The free end of a tilting camera cradle turns on an M3 screw in a small ball bearing. Something must fill the gap between the bearing and the cradle plate, so that screw and nut can clamp them together.

- Gap: 3.2 mm, from the plate's face to the face of the inner ring.
- The bearing has a 3 mm bore, and its inner ring is 4 mm outside. Round it lie shields, 0.15 mm below the face, out to 5.2 mm diameter. Beyond them is the outer ring, which stands still.
- The hole in the cradle plate is 3.2 mm.
- The part turns with the cradle, ±60°, and must not rub on shields or outer ring.
- 1,000 a year.

The part is a plain sleeve, 3.2 mm long, turned from 6061 bar. The bore is 3.2 mm, so it slides over the M3 screw.

The outside diameter is the one real choice. It has to cover the 4 mm inner ring but stay inside 5.2 mm, where the fixed outer ring begins. I make it 4.8 mm and chamfer both ends by 0.3 mm. The end face is then 4.2 mm across: it covers the ring face outside its own 3.2 mm bore and overlaps the recessed shields by only 0.1 mm all round, without touching them.

Both ends are alike, so it cannot be fitted the wrong way round.

The part in CadQuery (millimetres):

```python
"""Pivot spacer."""

import cadquery as cq

M3_CLEAR = 3.2
LEAD_IN = 0.3
SHEET = 1.5
FRAME_W = 125
BEARING_W = 2.5
FLANGE_T = 0.6
HORN_Z = (6.1, 7.9)
TRAY_L = 109
PIVOT_SPACER_D = 4.8
HANGER_X = -FRAME_W / 2 + HORN_Z[1]  # outer face of the drive hanger
TRAY_X = HANGER_X + SHEET + TRAY_L / 2
IDLER_X = TRAY_X + TRAY_L / 2  # inner face of the idler hanger
PIVOT_SPACER = FRAME_W / 2 + FLANGE_T - BEARING_W - IDLER_X - SHEET

result = (
    cq.Workplane("XY")
    .circle(PIVOT_SPACER_D / 2)
    .extrude(PIVOT_SPACER)
    .edges("%CIRCLE")
    .chamfer(LEAD_IN)
    .faces(">Z")
    .workplane(origin=(0, 0, 0))
    .hole(M3_CLEAR)
)
```
